This is the turning output half of a robot joint reducer, 5,000 a year. Depths run back from the output face.

The link fits a 135 h7 spigot with six M14 bolts: two opposite on an 85 mm circle, square to the cranks, and four on a 98 mm circle, 35 degrees either side of them. A main bearing, 115 bore x 15, has its front face at depth 16. Two cranks stand 36 mm either side of centre. Their 38 mm bearing cups, 12.5 wide, push forward at depth 14.8. Each crank has a 53.8 mm gear from depth 4.5 to 11.5, meshing with a central 23 mm pinion.

Behind, two discs orbit by 1.3 mm. Their two windows, square to the cranks, run from radius 28 to 54 and are 78 degrees wide at mid-radius. Through these you must join a rear plate at depth 56, passing 1,029 Nm at worst. Cup play becomes output backlash. We have no taper reamers.

Torque has to reach the rear plate through moving windows, so I forge two posts in one piece with the flange, in 42CrMo4. Each spans radius 30 to 52 and 72 degrees, which leaves 2 mm all round: the 1.3 mm orbit and 0.7 to spare.

Each post takes two M10 screws and one 8 mm parallel dowel. The dowels sit at radii of 41 and 44 mm, so the plate fits only one way. With it bolted on, the cup seats are bored to 37.98 mm, a press fit, and the main bearing seat is ground. That keeps front and rear crank bores in line.

Each cup stops against a shoulder with a 32 mm bore. In front of it a 58 mm pocket clears the gear by 2.1 mm. The M14 threads are 16 mm deep and end level with the bearing's shoulder.

CAD program (CadQuery, mm):

```python
"""Output carrier. Its dowel holes, cup seats and main bearing seat are finished as a pair with its own rear plate.

Heights run forward from the back of the rear plate, so the output face is at z = 76. The cranks lie along x, the posts along y.
"""

import math
import cadquery as cq

LENGTH = 76
MID_Z = 33  # midway between the two discs
EDGE = 0.5  # usual chamfer
LEAD_IN = 0.8  # chamfer where a bearing goes on
NOSE_R = 0.4  # inside corner of turned steps
RELIEF_W, RELIEF_DEPTH = 2, 0.3  # grinding relief at the main bearing seats
DRILL_ANGLE = 140
REAM_STOCK = 0.2
PAIR_REAM_STOCK = 0.4
CRANK_R = 36
MAIN_D = 115
MAIN_INNER_W = 15
TAPER_OUT_D = 38
TAPER_W = 15
CAGE_W = 12
PRESS = 0.02
CUP_SEAT_D = TAPER_OUT_D - PRESS  # the middle of ISO 286 N6
RIB_W = 24
RIB_Z1 = MID_Z + RIB_W / 2
OUTPUT_D, OUTPUT_EDGE = 135, 1  # 135 h7 spigot
SHOULDER_Z = RIB_Z1 + MAIN_INNER_W
POST_H, POST_R0, POST_R1, POST_ANGLE, POST_CORNER_R = 26, 30, 52, 72, 6
POST_Z0, POST_Z1 = MID_Z - POST_H / 2, MID_Z + POST_H / 2
CENTRE_D, CENTRE_EDGE = 30, 1
PILOT_BORE_D, PILOT_BORE_Z, RECESS_D = 50, 72, 46
POCKET_D, POCKET_Z, POCKET_EDGE = 58, 63.5, 0.8
OUT_THREAD, OUT_PITCH, OUT_CSK_D = 14, 2, 15  # ISO 261 M14, for the driven link's bolts
OUT_THREAD_L, OUT_DRILL_L = 16, 20  # the threads end above the bearing seat's relief
OUT_MIDDLE_R, OUT_END_R, OUT_SPREAD = 42.5, 49, 35
FACE_DOWEL_R, FACE_DOWEL_D = 31, 6
FACE_DOWEL_L = 12
DIMPLE_R, DIMPLE_D = 62, 3.5
CUP_SHOULDER_D = 32  # in front of the cups, which push against it
SCREW_D = 10
SCREW_PITCH = 1.5
SCREW_R = 41
SCREW_SPREAD = 20
SCREW_THREAD_L, SCREW_DRILL_L = 24, 27
DOWEL_D = 8
DOWEL_R = (41, 44)  # unequal, so that the plate goes back on only as it was bored
DOWEL_DEPTH, DOWEL_HOLE_L = 15, 17  # in the posts
CAGE_PLAY = 0.2
THROW_END = CAGE_W + CAGE_PLAY
WASHER_T = 1
CONE_AT = THROW_END + WASHER_T
CUP_SHOULDER_Z = MID_Z + CONE_AT + TAPER_W


def polar(radius, angle):
    return radius * math.cos(math.radians(angle)), radius * math.sin(math.radians(angle))


CRANK_SPOTS = [(CRANK_R, 0), (-CRANK_R, 0)]
OUT_SPOTS = [polar(OUT_END_R if k else OUT_MIDDLE_R, side + k * OUT_SPREAD) for side in (90, 270) for k in (-1, 0, 1)]
SCREW_SPOTS = [polar(SCREW_R, side + k * SCREW_SPREAD) for side in (90, 270) for k in (-1, 1)]
DOWEL_SPOTS = [(0, DOWEL_R[0]), (0, -DOWEL_R[1])]


def point_length(d, angle=DRILL_ANGLE):
    return d / 2 / math.tan(math.radians(angle / 2))


def turned(corners):
    """A turned body to cut. Corners are (r, z)."""
    return cq.Workplane("XZ").polyline(corners).close().revolve(360, (0, 0, 0), (0, 1, 0))


def hole_tool(steps, mouth_d=0, mouth_angle=90, point=DRILL_ANGLE):
    """A blind hole from z = 0 down: (diameter, depth) steps, a countersunk mouth and the drill's point."""
    d = steps[0][0]
    corners = [(0, 0), (mouth_d / 2, 0), (d / 2, -point_length(mouth_d - d, mouth_angle))] if mouth_d else [(0, 0), (d / 2, 0)]
    for (d, depth), following in zip(steps, [*steps[1:], None]):
        corners += [(d / 2, -depth), (following[0] / 2, -depth) if following else (0, -depth - point_length(d, point))]
    return turned(corners)


def placed(tool, spots, z=0):
    """Copies of a tool at the (x, y) spots, raised to z."""
    return cq.Workplane("XY", origin=(0, 0, z)).pushPoints(spots).eachpoint(lambda loc: tool.val().moved(loc))


seat, relief, pocket = (MAIN_D + PRESS) / 2, MAIN_D / 2 - RELIEF_DEPTH, POCKET_D / 2
cup, shoulder = CUP_SEAT_D / 2, CUP_SHOULDER_D / 2
output, pilot, recess, centre = OUTPUT_D / 2, PILOT_BORE_D / 2, RECESS_D / 2, CENTRE_D / 2

disc = (
    cq.Workplane("XZ")
    .moveTo(centre + EDGE, POST_Z1)
    # main bearing seat and its relief
    .lineTo(seat - LEAD_IN, POST_Z1)
    .lineTo(seat, POST_Z1 + LEAD_IN)
    .lineTo(seat, SHOULDER_Z - RELIEF_W)
    .lineTo(relief, SHOULDER_Z - RELIEF_W)
    .lineTo(relief, SHOULDER_Z)
    # output spigot
    .lineTo(output - EDGE, SHOULDER_Z)
    .lineTo(output, SHOULDER_Z + EDGE)
    .lineTo(output, LENGTH - OUTPUT_EDGE)
    .lineTo(output - OUTPUT_EDGE, LENGTH)
    # pilot bore, recess and centre bore
    .lineTo(pilot + EDGE, LENGTH)
    .lineTo(pilot, LENGTH - EDGE)
    .lineTo(pilot, PILOT_BORE_Z + NOSE_R)
    .tangentArcPoint((pilot - NOSE_R, PILOT_BORE_Z), relative=False)
    .lineTo(recess + EDGE, PILOT_BORE_Z)
    .lineTo(recess, PILOT_BORE_Z - EDGE)
    .lineTo(recess, POCKET_Z + NOSE_R)
    .tangentArcPoint((recess - NOSE_R, POCKET_Z), relative=False)
    .lineTo(centre + CENTRE_EDGE, POCKET_Z)
    .lineTo(centre, POCKET_Z - CENTRE_EDGE)
    .lineTo(centre, POST_Z1 + EDGE)
    .close()
    .revolve(360, (0, 0, 0), (0, 1, 0))
)

# the post on +y
post_start, post_end = 90 - POST_ANGLE / 2, 90 + POST_ANGLE / 2
post = (
    cq.Workplane("XY", origin=(0, 0, POST_Z0))
    .moveTo(*polar(POST_R0, post_start))
    .lineTo(*polar(POST_R1, post_start))
    .threePointArc((0, POST_R1), polar(POST_R1, post_end))
    .lineTo(*polar(POST_R0, post_end))
    .threePointArc((0, POST_R0), polar(POST_R0, post_start))
    .close()
    .extrude(POST_H)
    .edges("|Z")
    .fillet(POST_CORNER_R)
    .faces("<Z")
    .edges()
    .chamfer(EDGE)
)

# cup seat, its shoulder and the pocket in front
crank_bore = turned([
    (0, POST_Z1), (cup + EDGE, POST_Z1), (cup, POST_Z1 + EDGE), (cup, CUP_SHOULDER_Z), (shoulder, CUP_SHOULDER_Z),
    (shoulder, POCKET_Z - EDGE), (shoulder + EDGE, POCKET_Z),
    (pocket, POCKET_Z), (pocket, LENGTH - POCKET_EDGE), (pocket + POCKET_EDGE, LENGTH), (0, LENGTH)])

# holes in the output face
out_hole = hole_tool([(OUT_THREAD, OUT_THREAD_L), (OUT_THREAD - OUT_PITCH, OUT_DRILL_L)], OUT_CSK_D)
face_dowel_hole = hole_tool([(FACE_DOWEL_D, FACE_DOWEL_L), (FACE_DOWEL_D - REAM_STOCK, FACE_DOWEL_L + 1)])
dimple = turned([(0, 0), (DIMPLE_D / 2, 0), (0, -DIMPLE_D / 2)])

# holes in the posts, drilled from the back
screw_hole = hole_tool(
    [(SCREW_D, SCREW_THREAD_L), (SCREW_D - SCREW_PITCH, SCREW_DRILL_L)], SCREW_D + 2 * EDGE
).rotate((0, 0, 0), (1, 0, 0), 180)
dowel_hole = hole_tool(
    [(DOWEL_D - PRESS, DOWEL_DEPTH), (DOWEL_D - PAIR_REAM_STOCK, DOWEL_HOLE_L)], DOWEL_D + 2 * EDGE
).rotate((0, 0, 0), (1, 0, 0), 180)

result = (
    disc
    .union(post)
    .union(post.rotate((0, 0, 0), (0, 0, 1), 180))
    .cut(placed(crank_bore, CRANK_SPOTS))
    .cut(placed(out_hole, OUT_SPOTS, LENGTH))
    .cut(placed(face_dowel_hole, [(0, -FACE_DOWEL_R)], LENGTH))
    .cut(placed(dimple, [(0, -DIMPLE_R)], LENGTH))
    .cut(placed(screw_hole, SCREW_SPOTS, POST_Z0))
    .cut(placed(dowel_hole, DOWEL_SPOTS, POST_Z0))
)
```
